Behind a drone's nose, one bracket carries all forward sensors and the nose itself. Datum: centre of the four post ends it bolts to; sizes in mm.

- Posts: M5, at ±50 across, ±42 up; a cover wall lies 101 behind their ends.
- Radar, 190 g, on the front: four M4 at ±22 across, 43 up and 57 down.
- Lidar, 330 g, on a collar of 100 g with its screws, standing 96 up: four M4 at 45° on an 86 circle, centred 39 behind.
- Camera and two lamps, 220 g together, hang 77 down. Camera: M4 at ±16, 54 behind. Lamps: M4 at ±54, 36 and 66 behind.
- Nose, screwed on from outside with M4: at ±67, 22 up; at ±84, 50 down; and in its side walls, 98.8 from the middle, 14 behind, 3 up.
- Sensor leads pass through: the radar's at the datum, the lidar's at the centre of its circle, the lamps' at ±39 and the camera's at 0, all three 51 behind, and the camera's video lead 8 to the left as seen from the front, 66 behind.
- Hard landing: 5 g.
- 2,000 a year.

Everything here hangs on flat faces in three directions, so one folded sheet can replace several brackets and keep the sensors aligned to each other. I cut it by laser from 2 mm 5052-H32, which folds at a 2 mm inside radius without cracking. At 2,000 a year no press tool is needed.

The upright plate bolts to the posts and takes the radar on its front. A shelf folds back at the top for the lidar and another at the bottom for camera and lamps. They end 92 and 84 mm behind the posts, clear of the cover. Two small ears fold back to meet the nose's side walls.

In a 5 g landing the lidar and its collar push with 21 N at 39 mm from the plate. Over the 88 mm wide bend that is 0.82 N·m on 59 mm³, or 14 MPa.

The nose hides its own screw points from behind, so those six holes are sized for clinch nuts. Holes of 20 and 24 mm pass the radar and lidar leads.

CAD program (FreeCAD, mm):

```python
"""Sensor bracket, in the drone's own axes: x across, y to the rear, z up. The centre of the four post ends lies at (0, -584, 652)."""

import math
import FreeCAD as App
import Part
from FreeCAD import Vector

BOTH = (1, -1)


def sin(degrees):
    return math.sin(math.radians(degrees))


def cos(degrees):
    return math.cos(math.radians(degrees))


def tan(degrees):
    return math.tan(math.radians(degrees))


def polar(r, degrees):
    return r * cos(degrees), r * sin(degrees)


def ring_of(r, count, first=0):
    return [polar(r, first + 360 * k / count) for k in range(count)]


def corners(u, v, at=(0, 0)):
    return [(at[0] + a * u, at[1] + b * v) for a in BOTH for b in BOTH]


NOSE_BACK = -484
NOSE_SIDE = 102.5
NOSE_DRAFT = 0.7
NOSE_WALL = 2.6
VENT_X = 67
VENT_Z = 674
CHEEK_SCREW = (84, 602)
SIDE_SCREW = (-570, 655)
LIDAR_Y = -545
COLLAR_Z = 748
LIDAR_SCREWS = ring_of(43, 4, 45)
LAMP_X = 54
LAMP_SCREWS_Y = (-548, -518)
LAMP_LEAD_X = 39
LEAD_Y = -533
VIDEO_LEAD = -8, -518
SHEET = 2
SHEET_R = 2
POSTS, BRACKET_Y, BRACKET_FOOT = corners(50, 42, (0, 652)), -584, 575
RADAR_SCREWS, CAMERA_SCREWS = corners(22, 50, (0, 645)), [(x, -530) for x in (-16, 16)]
X, Y, Z = Vector(1, 0, 0), Vector(0, 1, 0), Vector(0, 0, 1)
CLEAR = {4: 4.5, 5: 5.5}


def mirrored(half):
    """A closed outline from its half on the +u side."""
    return [*half, *((-p[0], *p[1:]) for p in reversed(half) if p[0])]


def outline(points):
    """A face through (u, v) or (u, v, corner radius)."""
    spots = [Vector(p[0], p[1], 0) for p in points]
    ends, arcs = [], []
    for i, p in enumerate(points):
        corner = spots[i]
        if len(p) < 3:
            ends.append((corner, corner))
            arcs.append(None)
            continue
        r = p[2]
        back = (spots[i - 1] - corner).normalize()
        ahead = (spots[(i + 1) % len(spots)] - corner).normalize()
        half = back.getAngle(ahead) / 2
        a = corner + back * (r / math.tan(half))
        b = corner + ahead * (r / math.tan(half))
        middle = corner + (back + ahead).normalize() * (r / math.sin(half) - r)
        ends.append((a, b))
        arcs.append(Part.Arc(a, middle, b).toShape())
    edges = []
    for i, arc in enumerate(arcs):
        if arc:
            edges.append(arc)
        edges.append(Part.LineSegment(ends[i][1], ends[(i + 1) % len(ends)][0]).toShape())
    return Part.Face(Part.Wire(edges))


def box(u0, u1, v0, v1):
    return outline([(u0, v0), (u1, v0), (u1, v1), (u0, v1)])


NOSE_PORT = (0, 652), 40
NOSE_SCREWS = [(side * x, z) for x, z in ((VENT_X, VENT_Z), CHEEK_SCREW) for side in BOTH]


def pierced(face, place, *holes):
    """A flat piece of the sheet. holes: (diameter, places)"""
    drills = [Part.makeCylinder(d / 2, SHEET + 2, Vector(u, v, -1)) for d, places in holes for u, v in places]
    piece = face.extrude(Z * SHEET).cut(drills)
    return piece.transformed(place.toMatrix())


CLINCH_HOLE = {4: 5.4, 5: 6.4, 6: 8.7}
BEND = SHEET + SHEET_R


def bend(start, end):
    """A square bend to the rear, along the plate's edge from start to end, each (x, z)."""
    a, b = (Vector(x, BRACKET_Y - SHEET, z) for x, z in (start, end))
    section = Part.Face(Part.makePolygon([a, a + Y * SHEET, b + Y * SHEET, b, a]))
    return section.revolve(a + Y * BEND, (b - a).normalize(), 90)


def make_sensor_bracket():
    top, foot, shelf, sill = COLLAR_Z - BEND, BRACKET_FOOT + BEND, 44, 62
    front = BRACKET_Y + SHEET_R  # where the flanges run on from their bends
    (x0, z0), (y1, z1), ear = CHEEK_SCREW, SIDE_SCREW, 9
    wide = NOSE_SIDE - (NOSE_BACK - y1) * tan(NOSE_DRAFT) - NOSE_WALL - 0.2 - BEND

    upright = App.Placement(Vector(0, BRACKET_Y, 0), App.Rotation(X, 90))
    plate = outline(mirrored([(sill, foot), (sill, foot + 8), (x0 + 7, z0 - 7, 4), (x0 + 7, z0 + 5, 4), (x0 - 2, z0 + 16), (wide - 5, z1 - ear), (wide, z1 - ear), (wide, z1 + ear), (wide - 5, z1 + ear), (78, 704, 5), (shelf, top - 6), (shelf, top)]))
    plate = pierced(plate, upright, (CLEAR[5], POSTS), (CLEAR[4], RADAR_SCREWS), (CLINCH_HOLE[4], NOSE_SCREWS), (20, [NOSE_PORT[0]]))

    # drawn in y, z
    tabs = [pierced(box(front, y1 + ear, z1 - ear, z1 + ear),
                    App.Placement(Vector(x, 0, 0), App.Rotation(Vector(1, 1, 1), 120)),
                    (CLINCH_HOLE[4], [(y1, z1)])) for x in (wide + SHEET_R, -wide - BEND)]

    upper = pierced(outline(mirrored([(shelf, front), (shelf + 9, front + 14), (shelf + 9, -492, 14)])),
                    App.Placement(Vector(0, 0, COLLAR_Z - SHEET), App.Rotation()),
                    (CLEAR[4], [(x, LIDAR_Y + y) for x, y in LIDAR_SCREWS]), (24, [(0, LIDAR_Y)]))
    lower = pierced(box(-sill, sill, front, -500),
                    App.Placement(Vector(0, 0, BRACKET_FOOT), App.Rotation()),
                    (CLEAR[4], [*CAMERA_SCREWS, *((side * LAMP_X, y) for side in BOTH for y in LAMP_SCREWS_Y)]),
                    (10, [VIDEO_LEAD, *((x, LEAD_Y) for x in (-LAMP_LEAD_X, 0, LAMP_LEAD_X))]))

    bends = [*(bend((side * wide, z1 - side * ear), (side * wide, z1 + side * ear)) for side in BOTH), bend((shelf, top), (-shelf, top)), bend((-sill, foot), (sill, foot))]
    return plate.multiFuse([*tabs, upper, lower, *bends]).removeSplitter()


result = make_sensor_bracket()
Part.show(result)
```
